- Carries four thread cones and the foot of a thread mast behind a sewing machine.
- Datum: left fixing hole on the rear cover's ledge; x right, y back, z up.
- Fixings: M4 at x 0 and x 77. The ledge spans x −22 to 131 and y −12 to 38, falling 0.6 mm toward the back. The cover's back wall drops from its rear edge, which is rounded to 12 mm radius, sloping out 6 mm in 66.
- Cone axes: y 63, x −133, −49, 35 and 119. Each cone holder slips over a support through a 5.6 mm hole, 62 to 64 mm above the ledge. A foam pad 10 mm thick, with 10 mm holes, lies underneath. It reaches 44 mm round each axis, and the waists between are rounded to 14 mm radius.
- Mast: 11 mm tube at x −7, y 95, its end 6.4 mm below the ledge, held by an M4 screw from below.
- Load: 12 N of thread. Indoors.
- 30,000 a year.

Plate, four pins and mast socket are moulded as one ABS piece, which saves fitting five parts.

The cones stand behind the ledge, so the tray tends to tip back. Three gussets 26 mm deep bear on the cover's back wall, and a 0.42 mm heel fills the ledge's slope.

The left cones overhang most. At the tab's edge they give 3 × 118 + 3 × 34 = 456 N·mm. The 3 mm plate alone would sag in time, so two ribs 15 mm deep run under the whole row. The stress stays below 2 MPa.

The pins have four short fins on a solid core about 6 mm thick, twice the plate. The core cools slowly and will sink, but pad and holders hide the marks, and a slightly thinner pin still guides its holder. The pins are 9.6 mm across at the foot, to pass the pad, and become a round 5 mm end for the holders.

The mast's socket tapers from 11.6 to about 11.2 mm, so the tube drops in and ends up snug above a floor with a screw hole.

The socket, 17 mm across, runs into the foam pad: it begins 32 − 8.5 = 23.5 mm behind the cone row, and the pad's waist reaches 26 mm. A thinner wall doesn't cure it, as the tube itself begins at 32 − 5.5 = 26.5 mm, only 0.5 mm behind the pad. So the pad's designer is asked for a round notch of 10 mm radius about the mast's axis, before the pad is cut. It goes 4 mm into the waist and leaves 10 − 8.5 = 1.5 mm round the socket.

The model, in CadQuery:

```python
"""Spool tray, in the machine's coordinates: the brief's datum lies at (-145, 155, 186.4)."""

from math import radians, tan
import cadquery as cq

WALL = 2.5
LEDGE_Z = 186
SPOOL_X = [-26 - 84 * i for i in range(4)]
SPOOL_Y = 218
PAD_R = 44
TRAY_Z = LEDGE_Z + 0.4
TRAY_T = 3
PIN_TOP = 274
MAST_AT = (-152, 250)
MAST = [(11, 180, 351), (9, 335, 415), (7, 400, 471)]
TRAY_SCREWS = [(-145, 155), (-68, 155)]


def pad(x0, x1, y0, y1, depth, draft=0):
    """Extrudes a rectangle up or down from the tray's underside; it narrows by the draft."""
    solid = (
        cq.Workplane("XY", origin=((x0 + x1) / 2, (y0 + y1) / 2, 0))
        .rect(x1 - x0, y1 - y0)
        .extrude(abs(depth), taper=draft)
    )
    if depth < 0:
        solid = solid.mirror("XY")
    return solid.translate((0, 0, TRAY_Z))


def post(z, way, d, h, draft):
    """A tapered post on the mast's axis, up (way 1) or down (way -1) from z."""
    return cq.Solid.makeCone(
        d / 2, d / 2 - h * tan(radians(draft)), h, cq.Vector(*MAST_AT, z), cq.Vector(0, 0, way)
    )


def lobes(r, blend):
    """A disc under each spool, joined by a strip and blended into it."""
    discs = (
        cq.Workplane("XY", origin=(0, 0, TRAY_Z))
        .pushPoints([(x, SPOOL_Y) for x in SPOOL_X])
        .circle(r)
        .extrude(TRAY_T)
    )
    strip = pad(SPOOL_X[-1], SPOOL_X[0], SPOOL_Y - 10, SPOOL_Y + 10, TRAY_T)
    return (
        discs.union(strip)
        .edges("|Z")
        .filter(lambda e: abs(abs(e.Center().y - SPOOL_Y) - 10) < 0.1)
        .fillet(blend)
    )


def finned(r, t):  # the section of a spool pin inside its cone holder
    return [
        (u * c - v * s, u * s + v * c)
        for c, s in ((1, 0), (0, 1), (-1, 0), (0, -1))
        for u, v in ((3, -t), (r, -t), (r, t), (3, t))
    ]


top = TRAY_Z + TRAY_T

tray = lobes(PAD_R - 6, 4)
# the tab, and its heel on the ledge
tray = tray.union(pad(-160, -55, 148, SPOOL_Y, TRAY_T).edges("|Z").fillet(5))
tray = tray.union(pad(-156, -59, 178, 180, -0.42))
tray = tray.union(
    pad(MAST_AT[0] - 14, MAST_AT[0] + 14, SPOOL_Y, MAST_AT[1] + 11, TRAY_T).edges("|Z").fillet(8)
)
for y in (SPOOL_Y - 7, SPOOL_Y + 7):
    tray = tray.union(pad(SPOOL_X[-1], SPOOL_X[0], y - 1.3, y + 1.3, -15, 1))

# gussets bear on the back of the rear cover
cover = (
    cq.Workplane("YZ", origin=(-200, 0, 0))
    .polyline([(143, 120), (199, 120), (193, LEDGE_Z - 0.2), (143, LEDGE_Z + 0.4)])
    .close()
    .extrude(200)
    .edges(cq.selectors.NearestToPointSelector((-100, 193, LEDGE_Z - 0.2)))
    .fillet(12)
)
gusset_side = (
    cq.Workplane("YZ", origin=(-200, 0, 0))
    .polyline([
        (180, TRAY_Z),
        (180, TRAY_Z - 26),
        (200, TRAY_Z - 26),
        (MAST_AT[1], TRAY_Z - 4),
        (MAST_AT[1], TRAY_Z),
    ])
    .close()
    .extrude(200)
    .cut(cover)
)
for x, end in (
    (MAST_AT[0] - 5, MAST_AT[1] - 5),
    (MAST_AT[0] + 5, MAST_AT[1] - 5),
    (-80, SPOOL_Y + 7),
):
    tray = tray.union(pad(x - 1.4, x + 1.4, 187, end, -26, 1).intersect(gusset_side))

# spool pins: a finned foot and a round tip
tip = (
    cq.Sketch()
    .polygon([(0, top + 55), (2.5, top + 55), (2.2, PIN_TOP), (0, PIN_TOP), (0, top + 55)])
    .vertices(cq.selectors.NearestToPointSelector((2.2, PIN_TOP, 0)))
    .fillet(1.8)
    .reset()
)
for x in SPOOL_X:
    foot = (
        cq.Workplane("XY", origin=(x, SPOOL_Y, top))
        .polyline(finned(4.8, 1.2))
        .close()
        .workplane(offset=55)
        .polyline(finned(3.4, 0.6))
        .close()
        .loft(ruled=True)
    )
    tray = tray.union(foot)
    tray = tray.union(
        cq.Workplane("XZ", origin=(x, SPOOL_Y, 0))
        .placeSketch(tip)
        .revolve(360, (0, 0, 0), (0, 1, 0))
    )

# the mast's socket
tray = tray.union(post(top, 1, 17, 14, 1))
tray = tray.union(post(TRAY_Z, -1, 17, TRAY_Z - MAST[0][1] + WALL, 1))
tray = tray.cut(post(top + 14, -1, MAST[0][0] + 0.6, top + 14 - MAST[0][1], 0.55))
tray = tray.cut(
    cq.Workplane("XY", origin=(*MAST_AT, MAST[0][1])).circle(4.5 / 2).extrude(-WALL)
)

tray = tray.cut(
    cq.Workplane("XY", origin=(0, 0, TRAY_Z))
    .pushPoints(TRAY_SCREWS)
    .circle(4.5 / 2)
    .extrude(TRAY_T)
)

result = tray
```
